- This piece fills the front opening of a small toy aircraft's body and shows a mock camera looking ahead.
- Datum: ground is z = 0, y runs toward the tail, x = 0 is the centre line.
- The opening runs from z 12.5 to 24.6. It is 20.8 mm wide near the top and 17.6 mm at the chin, with rounded corners.
- The body is made of two shells that part at z 21. Their front edge is at y −44.4.
- Inside, stop ribs stand beside the opening with their front faces at y −41.2. There is at least 1.2 mm between them and the front wall.
- It must be held once the shells close, with no operation of its own.
- The aircraft weighs 72 g and bumps into furniture, indoors. Its rotors reach further forward and meet a flat wall first.
- 50,000 a year.

Two tabs do the fastening. They are 1 mm thick, reach 1.3 mm past the sides and span z 18 to 22.5, so both shells trap them in front of the stop ribs with 0.1 mm to spare. No screw or glue is needed.

The piece is injection moulded in black ABS and parted at its back, so it comes off the core in a straight pull. The side walls are 1 mm thick. The face is 2.1 mm thick at its centre, because the camera's dish is sunk 1 mm into it and 1.1 mm must remain behind.

The camera's dome stops 0.1 mm below the face, so a flat object meets the face first. The face leans 10°, bows to a 110 mm radius and has a rim rounded to 0.6 mm.

CAD program (build123d, mm):

```python
"""Nose."""

import math
from build123d import *

SEAM = 21  # upper and lower shell meet here
WALL = 1
NOSE_HALF, NOSE_CHIN_HALF, NOSE_Z, CAMERA_Z = 10.3, 8.7, (12.6, 23.6, 24.5), 18.8  # z: chin, top corners, crown
NOSE_FACE_Y, NOSE_LEAN, NOSE_BACK_Y, NOSE_RIM_R = -45.7, 10, -41.3, 0.6


def slope(angle):
    return math.tan(math.radians(angle))


def turned(profile):
    """A solid of revolution about z from points (r, z)."""
    with BuildPart() as solid:
        with BuildSketch(Plane.XZ):
            Polygon(*profile, align=None)
        revolve()
    return solid.part


def slab(x, y, z):
    """A plain box over three ranges."""
    return Solid.make_box(*(abs(b - a) for a, b in (x, y, z)), Plane((min(x), min(y), min(z))))


def about(middle, width):
    return middle - width / 2, middle + width / 2


def nose_outline(grow=0):
    chin, corner, crown = NOSE_Z
    with BuildSketch() as outline:
        with BuildLine():
            half = [(NOSE_HALF, corner), (NOSE_HALF, SEAM - 0.6), (NOSE_CHIN_HALF, chin)]
            Polyline(*half, *[(-x, z) for x, z in half[::-1]])
            ThreePointArc((-NOSE_HALF, corner), (0, crown), (NOSE_HALF, corner))
        make_face()
        corners = outline.vertices().group_by(Axis.Y)
        fillet(corners[-1], 1.2)
        fillet(outline.vertices().group_by(Axis.Y)[0], 2.2)
        if grow:
            offset(amount=grow, kind=Kind.INTERSECTION)
    return outline.sketch


def nose_face(behind=0):
    """Local z points out of the nose, at the dummy camera."""
    return Plane((0, NOSE_FACE_Y, CAMERA_Z), x_dir=(1, 0, 0), z_dir=(0, -1, -slope(NOSE_LEAN))).offset(-behind)


with BuildPart() as nose:
    for y, grow in ((NOSE_BACK_Y, 0), (NOSE_FACE_Y - 2, -0.1)):
        with BuildSketch(Plane.XZ.offset(-y)):
            add(nose_outline(grow))
    loft(ruled=True)
    add(Solid.make_cylinder(110, 40, Plane(nose_face(110).from_local_coords((0, -20, 0)), x_dir=(1, 0, 0), z_dir=nose_face().y_dir)), mode=Mode.INTERSECT)
    fillet(nose.faces().filter_by(GeomType.CYLINDER).sort_by(SortBy.AREA)[-1].edges(), NOSE_RIM_R)
    # Tabs lie between the shells' front walls and their stop ribs
    add(slab(about(0, 2 * NOSE_HALF + 2.6), (NOSE_BACK_Y - WALL, NOSE_BACK_Y), (SEAM - 3, SEAM + 1.5)))
    with BuildPart(mode=Mode.SUBTRACT):
        for y, grow in ((NOSE_BACK_Y + 0.5, -WALL), (NOSE_FACE_Y - 1, -WALL - 0.1)):
            with BuildSketch(Plane.XZ.offset(-y)):
                add(nose_outline(grow))
        loft(ruled=True)
        split(bisect_by=nose_face(2.1), keep=Keep.BOTTOM)
    add(nose_face().location * turned([(0, -1), (2.3, -1), (4.4, 0.3), (0, 0.3)]), mode=Mode.SUBTRACT)
    add(Solid.make_sphere(2.5, nose_face(2.6), angle1=30))

result = nose.part
```
